A micromanipulator's vertical slide has to stand on the carriage of a horizontal one. This part connects them.

Datum: centre of the horizontal carriage's top face; x across, y to the rear, z up.

- Carriage: 45 x 45 mm, with M3 threads, 5 mm deep, at (±12, ±7) and (±7, ±12). Use those that suit.
- Vertical slide: flat base, 45 x 45 mm, in the plane y = -2 and in front of it, with its middle at z = 42.8. Its M3 screws reach 5 mm behind that plane, at x = ±12.4, z = 24.4 and x = ±7.1, z = 59.6.
- The space in front of y = -2 belongs to the slide and its arm.
- Screws into the carriage are turned from above, with the slide already fitted.
- Load: 1.2 N m tipping toward -y. Any bending shows at the tool's tip.
- Room air with occasional saline drips.
- 60 pieces a year.

Stiffness against forward tipping decides the shape: a foot, an upright wall and two side ribs, milled from one block of 6061-T6. A bolted pair of plates would add a joint that can move.

The wall is 5.5 mm thick and takes the slide screws' 5 mm of thread. Ribs 4 mm thick join it to the foot over a depth of 19 mm and rise to z = 52.5. Above them a 22 mm wide tongue carries the upper pair of screws.

Only the carriage threads behind the wall can be reached from above, so the foot uses (±12, 7) and (±7, 12). From the front edge their levers are 9 and 14 mm, and 1,200 N mm loads the rear pair with about 30 N each. The foot is 6.5 mm thick. Counterbores 3.3 mm deep leave 3.2 mm under the heads.

The pocket between the ribs is open at the top and rear, so cutter and key both get in. Its corners have a 3.1 mm radius. Anodising covers the drips.

The part in build123d (millimetres):

```python
"""Upright bracket."""

from build123d import *

CLEAR = {2: 2.4, 2.5: 2.9, 3: 3.4, 4: 4.5}
SEAT_D = {2: 4.2, 3: 6}  # counterbores
STAGE = 45
END = STAGE / 2
MOUNT_ALONG, MOUNT_ACROSS = 12, 7
MOUNT_HOLES = [(x, y) for x in (-MOUNT_ALONG, MOUNT_ALONG) for y in (-MOUNT_ACROSS, MOUNT_ACROSS)]
TURNED_HOLES = [(y, x) for x, y in MOUNT_HOLES]
FRONT_HOLES, REAR_HOLES = [[(x, y) for y in (-across, across)] for x, across in ((-18.4, 12.4), (16.8, 7.1))]
Z_STAGE_Y, Z_STAGE_UP = -2, 42.8  # the Z base's underside, and its middle above the X carriage
BRACKET_D, BRACKET_H, BRACKET_WALL, BRACKET_FOOT, BRACKET_RIB = 19, 52.5, 5.5, 6.5, 4
BRACKET_TONGUE_W, BRACKET_TONGUE_H, BRACKET_R, BRACKET_SEAT = 22, 63.5, 3.1, 3.3
BRACKET_SCREWS = [(x, y) for x, y in MOUNT_HOLES + TURNED_HOLES if y > 0]
DOWN = (0, 0, -1)
ON_FLOOR = (Align.CENTER, Align.CENTER, Align.MIN)


def block(x0, x1, y0, y1, z0, z1, mode=Mode.ADD):
    with Locations(((x0 + x1) / 2, (y0 + y1) / 2, (z0 + z1) / 2)):
        Box(abs(x1 - x0), abs(y1 - y0), abs(z1 - z0), mode=mode)


def rod(points, way, d, length, mode=Mode.ADD):
    with Locations(*[Plane(p, z_dir=way) for p in points]):
        Cylinder(d / 2, length, align=ON_FLOOR, mode=mode)


def drill(points, way, d, depth):
    rod(points, way, d, depth, Mode.SUBTRACT)


def counterbore(points, way, d, depth, seat, seat_d=None):
    drill(points, way, CLEAR[d], depth)
    drill(points, way, seat_d or SEAT_D[d], seat)


def at_z(points, z):
    return [(x, y, z) for x, y in points]


def both(value):
    return (-value, value)


rear = Z_STAGE_Y + BRACKET_D
with BuildPart() as bracket:
    block(*both(END), Z_STAGE_Y, rear, 0, BRACKET_H)
    block(*both(BRACKET_TONGUE_W / 2), Z_STAGE_Y, Z_STAGE_Y + BRACKET_WALL, BRACKET_H, BRACKET_TONGUE_H)
    with BuildSketch(Plane.XZ.offset(-rear)):
        with Locations((0, BRACKET_FOOT + BRACKET_H / 2)):
            RectangleRounded(STAGE - 2 * BRACKET_RIB, BRACKET_H, BRACKET_R)
    extrude(amount=BRACKET_D - BRACKET_WALL, mode=Mode.SUBTRACT)
    counterbore(at_z(BRACKET_SCREWS, BRACKET_FOOT), DOWN, 3, BRACKET_FOOT, BRACKET_SEAT)
    drill([(y, Z_STAGE_Y, Z_STAGE_UP + x) for x, y in FRONT_HOLES + REAR_HOLES], (0, 1, 0), 3, BRACKET_WALL)

result = bracket.part
```
